We need 2,000 a year of a small piece that ties an instrument's plastic hood to its base; each instrument has four.

Put the datum where the hood's inner face meets the flat top of the base, with x negative towards the inside. The hood's wall is 3 mm thick and leans inwards by 3° as it rises. An M3 screw comes through it from outside, square to the wall and 10 mm up, and must find a thread in this piece. An M4 screw with a 7.6 mm head comes down at x = -11 and clamps the piece to the base.

People will lift the instrument by its hood. With 11 kg hanging on two of the four, each sees 54 N upwards. It works indoors and is wiped with ethanol now and then.

An angle with one bend does this job. It is laser-cut from 1.9 mm DC01 steel, 14 mm wide, and zinc-plated.

The upright leans 3° towards the foot, so that it lies flat on the hood's wall and the screw doesn't pull the plastic out of shape. Its 4.2 mm hole is cut square to that leaning face and takes an M3 clinch nut. A thread cut straight into 1.9 mm would have fewer than four turns.

The foot has a 4.5 mm hole at x = -11. The M4 head ends at x = -7.2, clear of the bend, which starts at about -4.0.

Lifting bends the foot. At the hole, 9.5 mm of width remains: 54 N x 10.5 mm / (9.5 x 1.9²/6) = 99 MPa. DC01 yields at 140 MPa or more.

CAD program (FreeCAD, mm):

```python
"""Hood bracket."""

from math import cos, radians, sin, tan

import FreeCAD as App
import Part
from FreeCAD import Vector

STRIP = 1.9
CLINCH_HOLE = 4.2
WALL = 3
HOOD_DRAFT = 3
HOOD_SCREW_H, BRACKET_HOLE = 10, 11
HOOD_SCREW = App.Placement(Vector(), App.Rotation(Vector(0, 1, 0), -HOOD_DRAFT)) * App.Placement(
    Vector(WALL, 0, HOOD_SCREW_H), App.Rotation(Vector(0, 1, 0), 90)
)


def folded(t, start, corner, end, y):
    """The section at y of sheet of thickness t, folded up from level along its middle line with an inside radius of t."""
    turn = radians(90 + HOOD_DRAFT)
    centre = Vector(corner[0] - 1.5 * t * tan(turn / 2), y, corner[1] + 1.5 * t)

    def on_bend(r, angle):
        return centre + Vector(r * sin(angle), 0, -r * cos(angle))

    across = Vector(sin(turn), 0, -cos(turn)) * (t / 2)
    tip = Vector(end[0], y, end[1])
    outer = [on_bend(2 * t, a) for a in (0, turn / 2, turn)]
    inner = [on_bend(t, a) for a in (turn, turn / 2, 0)]
    foot_bottom = Vector(start[0], y, start[1] - t / 2)
    foot_top = Vector(start[0], y, start[1] + t / 2)

    edges = [
        Part.LineSegment(foot_bottom, outer[0]).toShape(),
        Part.Arc(*outer).toShape(),
        Part.LineSegment(outer[2], tip + across).toShape(),
        Part.LineSegment(tip + across, tip - across).toShape(),
        Part.LineSegment(tip - across, inner[0]).toShape(),
        Part.Arc(*inner).toShape(),
        Part.LineSegment(inner[2], foot_top).toShape(),
        Part.LineSegment(foot_top, foot_bottom).toShape(),
    ]
    return Part.Face(Part.Wire(edges))


lean, t = tan(radians(HOOD_DRAFT)), STRIP
section = folded(t, (-17, t / 2), (-t / 2 - lean * t / 2, t / 2), (-t / 2 - lean * 16, 16), -7)
bracket = section.extrude(Vector(0, 14, 0))
bracket = bracket.cut(Part.makeCylinder(4.5 / 2, t, Vector(-BRACKET_HOLE, 0, 0)))
clinch_hole = Part.makeCylinder(CLINCH_HOLE / 2, 12, Vector(0, 0, -6))
bracket = bracket.cut(clinch_hole.transformed(HOOD_SCREW.toMatrix()))

result = bracket
Part.show(result)
```
